Inside a welded box beam, the cross-section must stay square while a heavy machining head hangs on one side wall. Design the stiffener that goes inside, at two places along the beam.

Datum: the underside of the beam's top plate, measured downward. The side walls are 305 mm apart inside, 10 and 15 mm thick. The floor slopes: it lies 470 mm down at one place and 434 mm at the other. I want one piece for both.

The head runs on two rails outside the thicker wall, at 40 and 360 mm down. In the worst case the upper rail pulls outward with 3.5 kN and the lower pushes inward with 3.5 kN, right at a stiffener.

Cables run along the beam, centred 200 mm down, and are drawn through with their plugs on. Leave them at least 100 mm. Dry inside, welded shut. 300 a year.

A flat plate across the box does this with the least work: 10 mm S235, laser cut and welded to both side walls.

It is 305 mm wide to fit between the walls, and 400 mm high. From the top plate down, that carries it 40 mm past the lower rail, so both rails have the plate's edge behind them. It stops above the sloping floor, by 70 mm at one place and 34 mm at the other. One rectangle therefore fits both, with no bevel to match.

A 150 mm hole in the middle lies 200 mm down, on the cables' line. It passes plugs easily. The hole costs little strength, because material near the middle does least in bending. The rails' couple is 3,500 x 0.32 = 1,120 N m. At the hole the section modulus is 10 x (400³ - 150³) / 2,400 = 253,000 mm³, so the stress is 4.4 N/mm².

CAD program (build123d, mm):

```python
"""Diaphragm. The origin is its lower corner at the thinner wall, and y runs up: the top plate's underside lies at y = 400."""

from functools import cache
from build123d import *

BEAM_Y0 = 4000
BEAM_Y1 = 4330
WALL_T = 10
FAR_WEB_T = 15
INNER_W = BEAM_Y1 - FAR_WEB_T - BEAM_Y0 - WALL_T
DIAPHRAGM_H = 400
DOWN = (Align.CENTER, Align.CENTER, Align.MAX)
CORNER, CUT = (Align.MIN, Align.MIN, Align.MIN), Mode.SUBTRACT


def hole(places, d, depth):
    """Round holes into the faces on which the places lie."""
    with Locations(*places):
        Cylinder(d / 2, depth, align=DOWN, mode=CUT)


@cache
def make_diaphragm():
    with BuildPart() as part:
        Box(INNER_W, DIAPHRAGM_H, WALL_T, align=CORNER)
        hole([Pos(INNER_W / 2, DIAPHRAGM_H / 2, WALL_T)], 150, WALL_T)
    return part.part


result = make_diaphragm()
```
